Water, salt and grit must stay out of a steering joint's needle bearing, and its grease must stay in for the life of the car. The seal sits in a bearing cup and rubs on a ground 10.165 mm trunnion, which rocks by up to 35 degrees each way.

Measured from the joint's centre, its space runs from the cup's curled rim at 8.97 mm to a flat steel washer at 11.6 mm, inside a 14.1 mm bore. The curl leaves a 12.2 mm opening and has a 0.7 mm inside radius. The trunnion is plain from 10 mm outward and is pushed in through that opening after the seal is fitted. Expect up to about 90 °C, and make 120,000 a year.

Nitrile rubber stands up to grease and this heat, and compression moulding makes the ring and its lip in one piece.

The ring is 14.3 mm outside, so the bore squeezes it by 0.1 mm a side. It is moulded 3.03 mm tall for a 2.63 mm space; the 13 per cent squeeze seals its back and stops it turning in the cup. One outer corner has a 0.7 mm radius to lie in the curl.

The lip is 0.85 mm thick and leans 40 degrees toward the opening, so water from outside pushes it onto the trunnion. Its edge is 0.15 mm a side smaller than the trunnion and touches it 10.3 mm from the centre, on the plain part. A cone beyond the edge opens to about 11.2 mm and leads the trunnion in without folding the lip back.

CAD program (OpenSCAD, mm):

```openscad
// Seal. As moulded: the curl clamps its ring; its lip leans out against water and ends in a cone that leads the trunnion in.

$fn = 96;

CUP_D = 15;
CUP_MOUTH = 8.5;
CUP_PRESS = 0.04;  // the largest interference of the h6 cup in the H7 ear bore
CUP_BORE = 13.2;
RACE_START = 12;
RIM_BORE = 14.1;
CURL_R = 0.7;
RIM_T = (CUP_D + CUP_PRESS - RIM_BORE) / 2;
NEEDLE_D = 1.5;
NEEDLE_PLAY = 0.035;  // in the loose cup, set by the needles' gauge; the press fit takes up 0.01 to 0.03 of it
WASHER_T = 0.4;
SEAL_TOP = RACE_START - WASHER_T;
SEAL_BORE = 12.6;
// on the trunnion, in the rim and under the curl
SEAL_GRIP = 0.15;
SEAL_FIT = 0.1;
SEAL_SQUEEZE = 0.4;
LIP_L = 1.3;
LIP_T = 0.85;
LIP_LEAN = 40;
LIP_ROOT = 0.15;
TRUNNION_D = CUP_BORE - 2 * NEEDLE_D - NEEDLE_PLAY;

outer = RIM_BORE / 2 + SEAL_FIT;
inner = SEAL_BORE / 2;
low = CUP_MOUTH + RIM_T - SEAL_SQUEEZE;
r = TRUNNION_D / 2 - SEAL_GRIP;
z = SEAL_TOP - LIP_L;
tip_r = r + LIP_T * cos(LIP_LEAN);
tip_z = z - LIP_T * sin(LIP_LEAN);
root_z = tip_z + (inner - tip_r) / tan(LIP_LEAN);

// Points of an arc from angle a to angle b
function arc(centre, radius, a, b) =
    let (n = ceil($fn * abs(b - a) / 360))
    [for (i = [0:n]) let (t = a + (b - a) * i / n) centre + radius * [cos(t), sin(t)]];

module ring() {
    polygon(concat(
        arc([outer - CURL_R, low + CURL_R], CURL_R, -90, 0),
        [[outer, SEAL_TOP], [r + LIP_L * tan(LIP_LEAN), SEAL_TOP], [r, z], [tip_r, tip_z]],
        arc([inner - LIP_ROOT, root_z - LIP_ROOT / tan(LIP_LEAN / 2)], LIP_ROOT, 180 - LIP_LEAN, 0),
        [[inner, low]]
    ));
}

module seal() {
    rotate_extrude() ring();
}

seal();
```
